Swing-up front of a benchtop analyser, 100 a year; hardened moulds are not affordable. Sizes in mm: x from the middle, y back from the front plane, z from the bench.

- Front line: vertical to z 229, then leaning back on radius 1300. A bonded cover skin fills 2 to 5 behind it, up to z 470.7.
- Opening: x ±201, z 209 to 467.5. Above it the door closes x ±180 up to z 497; the roof starts at y 57.5.
- Hinge axis: y 37.5, z 487, swing 85°, eyes 11 across.
- Two arms: M4 screws at x ±169.5, on vertical seats at y 29, z 432 and y 14, z 280.
- Handle: M4 screws from behind at x ±90, z 220.5; pull 30 N.
- Magnets 10 x 3: x ±130, z 219, facing fixed ones at y 12; x 186, z 319, ending at y 17, to work the frame's reed switch, centred on y 26, z 310.
- Bumpers: y 9, x ±150, z 219.
- Wiped with 70% ethanol; lightproof.

A bowed panel and the strip above it in one piece suit polyurethane cast in a soft mould, then painted. Everything on the back opens rearwards, so one main pull frees it.

The panel is 4 mm thick and lies 5 to 9 mm behind the front line: the skin bonds to its front and the bumpers meet its back.

The top strip is hollowed to 6.5 mm from the hinge axis, 1 mm clear of the eyes. It ends at y 54. Its rear corner then swings on √(16.5² + 10²) = 19.3 mm, and the roof is 20 mm from the axis.

Bosses 14 mm across give the arms flat seats on the curved panel. Their 5.8 mm holes take bonded brass inserts, because M4 threads in the polyurethane itself would be weak.

The catch magnets sit in 3 mm deep pockets and end at y 11. That is 1 mm short of the fixed magnets, so the bumpers take the blow.

The model, in build123d:

```python
"""Door."""

from build123d import *

HALF, DEPTH, TOP = 220, 610, 497
SILL = 209
EDGE_R = 4
BOW_Z, BOW_R = 229, 1300  # above BOW_Z the front leans back on this radius
ROOF_Y = 57.5
DOOR_X, STRIP_X, STRIP_Z, SHOULDER_Z, DOOR_R = 199.5, 179, 471, 466, 10
SKIN_IN = 2
SKIN_T = 3
DOOR_IN = 9
JAMB_IN = 12
HANDLE_Z = 220.5
HANDLE_SCREWS = (-90, 90)
HINGE = (37.5, 487)
ARM_X = 169.5
ARM_PADS = [(29, 432), (14, 280)]
CATCH_X = 130
CATCH_Z = 219
REED, REED_OFFSET = (26, 310), 9  # its magnet faces the upper blade
UP = (0, 0, 1)
RIGHT = (1, 0, 0)
FRONT = (0, -1, 0)
BACK = (0, 1, 0)
ABOVE, BELOW = (Align.CENTER, Align.CENTER, Align.MIN), (Align.CENTER, Align.CENTER, Align.MAX)
CUT = Mode.SUBTRACT


def seats(way, level, points=((0, 0),)):
    """Places on a face that looks along way at that level; points give the other two coordinates."""
    k = [abs(v) for v in way].index(1)
    across = RIGHT if k == 2 else Vector(UP).cross(Vector(way))
    return [Plane((*p[:k], level, *p[k:]), across, way).location for p in points]


def row(values, v=0):
    return [(u, v) for u in values]


def holes(places, d, depth):
    with Locations(*places):
        Cylinder(d / 2, depth, align=BELOW, mode=CUT)


def bosses(places, d, height):
    with Locations(*places):
        Cylinder(d / 2, height, align=ABOVE)


def block(x, y, z, mode=Mode.ADD):
    with Locations((min(x), min(y), min(z))):
        Box(*(abs(b - a) for a, b in (x, y, z)), align=Align.MIN, mode=mode)


def patch(u, v, r=0, mode=Mode.ADD):
    with Locations((sum(u) / 2, sum(v) / 2)):
        size = abs(u[1] - u[0]), abs(v[1] - v[0])
        RectangleRounded(*size, r, mode=mode) if r else Rectangle(*size, mode=mode)


def pierce(points, d):
    with Locations(*points):
        Circle(d / 2, mode=CUT)


def behind_front(depth):
    """All that lies deeper than this behind the bowed front."""
    with BuildPart() as room:
        with BuildSketch(Plane.YZ):
            with Locations((BOW_R, BOW_Z)):
                Circle(BOW_R - depth)
            patch((-10, DEPTH), (BOW_Z, TOP + 10), mode=Mode.INTERSECT)
            patch((depth, DEPTH), (0, BOW_Z))
        extrude(amount=HALF + 10, both=True)
    return room.part


def bowed(outline, near, far):
    """The layer between two depths behind the front, within an outline seen from the front."""
    return (extrude(Plane.XZ * outline, 100, dir=BACK, mode=Mode.PRIVATE) & behind_front(near)) - behind_front(far)


def door_outline(shoulder, top, foot_r):
    with BuildSketch() as outline:
        patch((-DOOR_X, DOOR_X), (SILL + 1, shoulder))
        fillet(outline.vertices().group_by(Axis.Y)[-1], DOOR_R)
        fillet(outline.vertices().group_by(Axis.Y)[0], foot_r)
        patch((-STRIP_X, STRIP_X), (shoulder - 1, top))
        pierce(row(HANDLE_SCREWS, HANDLE_Z), 5)
    return outline.sketch


DOOR_MAGNETS = seats(BACK, JAMB_IN - 4, row((-CATCH_X, CATCH_X), CATCH_Z)) + seats(BACK, JAMB_IN + 2, [(186, REED[1] + REED_OFFSET)])

with BuildPart() as door:
    block((-STRIP_X, STRIP_X), (0, ROOF_Y - 3.5), (STRIP_Z, TOP))
    add(behind_front(0), mode=Mode.INTERSECT)
    low, high = door.edges().filter_by(Axis.X).sort_by(Axis.Y)[:2]
    fillet(high, EDGE_R)
    fillet(door.edges().filter_by(Axis.X).sort_by(Axis.Y)[0], 1.5)
    block((-STRIP_X, STRIP_X), (HINGE[0] - 6.5, 100), (STRIP_Z, TOP - 3.5), CUT)  # room for the hinges
    add(bowed(door_outline(SHOULDER_Z - 6, STRIP_Z + 4, 2), SKIN_IN + SKIN_T, DOOR_IN))
    for y, z in ARM_PADS:
        bosses(seats(FRONT, y, row((-ARM_X, ARM_X), z)), 14, 6)
        holes(seats(BACK, y, row((-ARM_X, ARM_X), z)), 5.8, 12)
    for place in DOOR_MAGNETS:
        bosses([place * Pos(0, 0, -2.5)], 15, 5.5)
        holes([place * Pos(0, 0, 3)], 10.2, 3)

result = door.part
```
